Under the nose of a 3.6 kg floor robot a caster swivels on this part, in a plastic boss with a 5.2 mm bore that runs 12.5 mm up from its mouth. Below the mouth come a 1 mm washer and then the caster's PA6 fork, whose 4.92 mm bore is 4.9 mm long; the caster's roller turns with its crown 1.6 mm below the fork. The fork must stay on when the robot is lifted, and a DIN 6799 clip of size 4 holds the whole on top of the boss. At worst 35 N push up 7 mm off the axis while 18 N push rearward 18.5 mm below the mouth. It meets mop water, and 30,000 are made a year.

A small headed pin in this number is cheapest cold-headed from wire, with no turning: head and point come from one blow, and the clip's groove is rolled. The wire is stainless steel 1.4567, which heads well and needs no plating. C10C steel with 5 µm of nickel forms well too, but so thin a coat has pores, and mop water rusts the steel through them.

The shank is 5 mm across. It presses into the fork with 0.08 mm of grip and turns freely in the boss. At the boss's mouth the loads add to 35 × 7 + 18 × 18.5 = 578 N mm, and 578 / 12.3 mm³ = 47 MPa, well inside what the steel bears.

The head is 8 mm wide and holds the fork up if the press fit lets go. It is only 1.2 mm thick, which leaves 0.8 mm to the roller below its edge. The groove, 4 mm in diameter and 0.75 wide, begins 0.4 mm above the boss, to keep the clip from dragging. Boss, washer and fork can each come out 0.1 mm over size, 0.3 mm together, which still leaves the clip 0.1 mm. A groove only 0.1 mm above the boss would then lie 0.2 mm too low, and the clip would drag or not go in. Over the groove stand 1.35 mm of shank. The end above it is chamfered to find the bores.

The model, in FreeCAD:

```python
"""Caster stem, cold-headed from stainless 1.4567 wire. Its head holds the fork against the washer.

Heights count from the floor: the boss runs from its mouth at z = 29.5 up to 42.
"""

import FreeCAD as App
import Part
from FreeCAD import Vector

CASTER_BOSS_Z = 42
FORK_TOP_Z = 26
STEM_D, STEM_Z, STEM_GROOVE_D, STEM_GROOVE_W = 5, (22.4, 44.5), 4, 0.75  # DIN 6799 groove
STEM_HEAD_D, FORK_T = 8, 2.4


def turned(corners):
    """A section of (r, z) corners revolved about z."""
    points = [Vector(x, 0, z) for x, z in corners]
    section = Part.Face(Part.makePolygon(points + points[:1]))
    return section.revolve(Vector(0, 0, 0), Vector(0, 0, 1), 360)


STEM_GROOVE_Z = CASTER_BOSS_Z + 0.4  # boss, washer and fork can together run 0.3 over size

head = FORK_TOP_Z - FORK_T
r, (foot, top), groove = STEM_D / 2, STEM_Z, STEM_GROOVE_D / 2

result = turned([
    (0, foot),
    (STEM_HEAD_D / 2, foot),
    (STEM_HEAD_D / 2, head),
    (r, head),
    (r, STEM_GROOVE_Z),
    (groove, STEM_GROOVE_Z),
    (groove, STEM_GROOVE_Z + STEM_GROOVE_W),
    (r, STEM_GROOVE_Z + STEM_GROOVE_W),
    (r, top - 0.5),
    (r - 0.5, top),
    (0, top),
])
Part.show(result)
```
